Frame that carries all parts of a bench shaker; 300 a year. In mm: x from the middle, y back from the bezel's rear edge, z up from the feet's tops.
- Feet, M5: x ±160, y 32/216.
- Drive base, M5 from below: (10, 34), (-106, 34), (-28, 196), (-68, 196).
- Motor bracket, M4: x 52.7/80.7, y 14/90; clip (60, 146).
- Main board, warm, M3, 10 up: x 93/173, y 106/161/216.
- Stays, M4: x ±166, front z 193, floor y 88.
- Bezel, M4 from behind: x ±180, z 33/188; x 56, z 113/188.
- Cover: inside 377.6 wide, 205.8 high, 240.8 back; M4 at z 10, y 82/154/226, and behind at x ±155, z 165.
- Orbiting surround, 156 x 135, throw 1, at x -48, y -1/5, z 122.
- Socket, 20 thread, behind: x 140, z 83.
- Control panel's cable: through the front wall at x 133.5, z 98; tied to the floor at (135, 61).
- Rocking couple: 4.1 N m, 20 Hz.

The neighbours need a floor, a front wall, a rear wall and two low sides, so I fold all five from one blank of 1.5 mm galvanised steel. Laser and brake need no tool of its own at this volume, and one inside radius of 1.5 mm serves every bend.

The side flanges are 18 mm high, enough for the cover's screws at z 10. They stop short of the front and rear folds, so the corners need no welding. Outside, the frame is 376.6 mm wide, which leaves the cover 0.5 mm on each side.

Two turns of M4 in 1.5 mm sheet would strip, so the holes for M4 and M5 threads are sized for pressed-in nuts: 5.4 and 6.4 mm. The drive base has its own threads and gets 5.5 mm clearance holes.

The front opening is 166 x 145 mm. That leaves 5 mm round the surround when it is centred and 4 mm at the sides of its orbit. Two rows of slots in the rear wall, one low and one high, let air past the main board.

The part in FreeCAD (millimetres):

```python
"""Chassis. Here y starts 24 mm ahead of the bezel's rear edge, and z at the bench, 12 mm below the feet's tops."""

import math
import FreeCAD as App
import Part
from FreeCAD import Vector

REAR_Y = 266
BEZEL_Y = 24
BEZEL_SCREWS = [(x, z) for x in (-180, 180) for z in (45, 200)] + [(56, 125), (56, 200)]
COVER_W = 380
COVER_T = 1.2
COVER_TOP = 219
SIDE_SCREWS, SIDE_SCREW_Z = (106, 178, 250), 22
COVER_PLAY = 0.5
REAR_TOP = 186
LIP_SCREWS = (-155, 155)
LIP_SCREW_Z = 177
FOOT_H, SHEET, BEND_R, FLANGE_H = 12, 1.5, 1.5, 18
FEET = [(x, y) for x in (-160, 160) for y in (56, 240)]
FLOOR_Z = FOOT_H + SHEET
CHASSIS_X, CHASSIS_Y, CHASSIS_TOP = COVER_W / 2 - COVER_T - COVER_PLAY, REAR_Y - COVER_T - COVER_PLAY, COVER_TOP - COVER_T - 1
BRACE_X = 166
BRACE_Y = 112
BRACE_Z = 205
SOCKET_AT = (140, 95)
SOCKET_D = 20
PANEL_X = 133.5
RACK_X = -48
RACK_Z = 134
SURROUND_W = 156
SURROUND_H = 135
THROW, PINS = 1, [(45, 75), (-45, 75), (0, 205)]  # the crank pins; the first is driven
SHAFTS = [(x, y + THROW) for x, y in PINS]
BASE_SCREWS = [(x * s, y) for x, y in ((58, 58), (20, 220)) for s in (-1, 1)]
TEETH = 40
MOTOR_TEETH = 20
BELT_TEETH = 100
BELT_RUN = 2 * BELT_TEETH - TEETH - MOTOR_TEETH
CENTRES = (BELT_RUN + math.sqrt(BELT_RUN**2 - 8 * ((TEETH - MOTOR_TEETH) / math.pi) ** 2)) / 4
MOTOR_AT = (RACK_X + SHAFTS[0][0] + CENTRES, SHAFTS[0][1])
BRACKET_SCREWS = [(x, y) for x in (-14, 14) for y in (-38, 38)]
MAIN_AT = (133, 185)
MAIN_SCREWS = [(x, y) for x in (-40, 40) for y in (-55, 0, 55)]
FLOOR_CLIP = (48, 170)
CLIP_ARM = 12
TIE_BRIDGE = (135, 85)
ALONG_Y, UP = Vector(0, 1, 0), Vector(0, 0, 1)


def rounded(points, radii):
    """A face in XY whose right-angled corners are rounded to the given radii."""
    points = [Vector(p[0], p[1], 0) for p in points]
    edges, ends = [], []
    for before, p, after, r in zip(points[-1:] + points[:-1], points, points[1:] + points[:1], radii):
        a, b = (before - p).normalize(), (after - p).normalize()
        ends.append((p + a * r, p + b * r))
        if r > 0:
            middle = p + (a + b) * (r * (1 - math.sqrt(0.5)))
            edges.append(Part.Arc(p + a * r, middle, p + b * r).toShape())
    for (_, start), (end, _) in zip(ends, ends[1:] + ends[:1]):
        edges.append(Part.LineSegment(start, end).toShape())
    return Part.Face(Part.Wire(Part.sortEdges(edges)[0]))


def folded(points, t, r):
    """The section of a sheet of thickness t that is bent through the points of its middle line."""
    (x1, top1), (_, floor), (x2, _), (_, top2) = points
    h = t / 2
    outside = [(x1 - h, top1), (x1 - h, floor - h), (x2 + h, floor - h), (x2 + h, top2)]
    inside = [(x2 - h, top2), (x2 - h, floor + h), (x1 + h, floor + h), (x1 + h, top1)]
    return rounded(outside + inside, [0, r + t, r + t, 0, 0, r, r, 0])


def window(x, y, w, h, r):
    """A rounded rectangle about (x, y)."""
    corners = [(x - w / 2, y - h / 2), (x + w / 2, y - h / 2), (x + w / 2, y + h / 2), (x - w / 2, y + h / 2)]
    return rounded(corners, [r] * 4)


def slot(x, y, length, width):
    """A slot about (x, y) that is long in y."""
    r = width / 2
    s = length / 2 - r
    return Part.Face(Part.Wire([
        Part.LineSegment(Vector(x + r, y - s, 0), Vector(x + r, y + s, 0)).toShape(),
        Part.Arc(Vector(x + r, y + s, 0), Vector(x, y + s + r, 0), Vector(x - r, y + s, 0)).toShape(),
        Part.LineSegment(Vector(x - r, y + s, 0), Vector(x - r, y - s, 0)).toShape(),
        Part.Arc(Vector(x - r, y - s, 0), Vector(x, y - s - r, 0), Vector(x + r, y - s, 0)).toShape(),
    ]))


def upright(face, y, depth):
    """Stands a face from XY up in XZ at y and extrudes it towards the rear."""
    face.Placement = App.Placement(Vector(0, y, 0), App.Rotation(Vector(1, 0, 0), 90))
    return face.extrude(Vector(0, depth, 0))


# each hole has a point and an axis
COVER_SCREWS = [(Vector(s * COVER_W / 2, y, SIDE_SCREW_Z), Vector(s, 0, 0)) for s in (-1, 1) for y in SIDE_SCREWS] + [(Vector(x, REAR_Y, LIP_SCREW_Z), ALONG_Y) for x in LIP_SCREWS]
WALL_NUTS = [(p - way * (COVER_T + COVER_PLAY + SHEET), way) for p, way in COVER_SCREWS]
FRONT_NUTS = [(Vector(x, BEZEL_Y, BRACE_Z), ALONG_Y) for x in (-BRACE_X, BRACE_X)]
FLOOR_POINTS = [(MOTOR_AT[0] + x, MOTOR_AT[1] + y) for x, y in BRACKET_SCREWS] + [(FLOOR_CLIP[0] + CLIP_ARM, FLOOR_CLIP[1]), (-BRACE_X, BRACE_Y), (BRACE_X, BRACE_Y)]
FLOOR_NUTS = [(Vector(x, y, FOOT_H), UP) for x, y in FLOOR_POINTS]
FOOT_NUTS = [(Vector(x, y, FLOOR_Z), UP) for x, y in FEET]
STANDOFFS = [(Vector(MAIN_AT[0] + x, MAIN_AT[1] + y, FOOT_H), UP) for x, y in MAIN_SCREWS]
BASE_BOLTS = [(Vector(RACK_X + x, y, FOOT_H), UP) for x, y in BASE_SCREWS]

flat_x, z, x = CHASSIS_X - SHEET - BEND_R, FOOT_H + SHEET / 2, CHASSIS_X - SHEET / 2
front, rear = BEZEL_Y + SHEET / 2, CHASSIS_Y - SHEET / 2

section = folded([(front, CHASSIS_TOP), (front, z), (rear, z), (rear, REAR_TOP)], SHEET, BEND_R)
section.Placement = App.Placement(Vector(-flat_x, 0, 0), App.Rotation(Vector(1, 1, 1), 120))
chassis = section.extrude(Vector(2 * flat_x, 0, 0))

section = folded([(-x, FOOT_H + FLANGE_H), (-x, z), (x, z), (x, FOOT_H + FLANGE_H)], SHEET, BEND_R)
sides = upright(section, BEZEL_Y + 6, CHASSIS_Y - BEZEL_Y - 12)
chassis = chassis.fuse(sides).removeSplitter()

cuts = [
    upright(window(RACK_X, RACK_Z, SURROUND_W + 10, SURROUND_H + 10, 4), front - SHEET, 2 * SHEET),
    upright(window(PANEL_X, 110, 70, 110, 10), front - SHEET, 2 * SHEET),
]
for sx, sz in BEZEL_SCREWS:
    cuts.append(Part.makeCylinder(2.25, 2 * SHEET, Vector(sx, front - SHEET, sz), ALONG_Y))

for sz in (50, 142):
    for i in range(9):
        cuts.append(upright(slot(120 + 10 * (i - 4), sz, 36, 4), rear - SHEET, 2 * SHEET))
cuts.append(Part.makeCylinder(SOCKET_D / 2 + 0.1, 2 * SHEET, Vector(SOCKET_AT[0], rear - SHEET, SOCKET_AT[1]), ALONG_Y))

for dx in (-3.5, 3.5):
    cuts.append(slot(TIE_BRIDGE[0] + dx, TIE_BRIDGE[1], 8, 3).extrude(Vector(0, 0, FLOOR_Z + 1)))

for places, d in ((WALL_NUTS + FRONT_NUTS + FLOOR_NUTS, 5.4), (FOOT_NUTS, 6.4), (STANDOFFS, 4.2), (BASE_BOLTS, 5.5)):
    for p, way in places:
        cuts.append(Part.makeCylinder(d / 2, 4, p - way * 2, way))

result = chassis.cut(cuts)
Part.show(result)
```
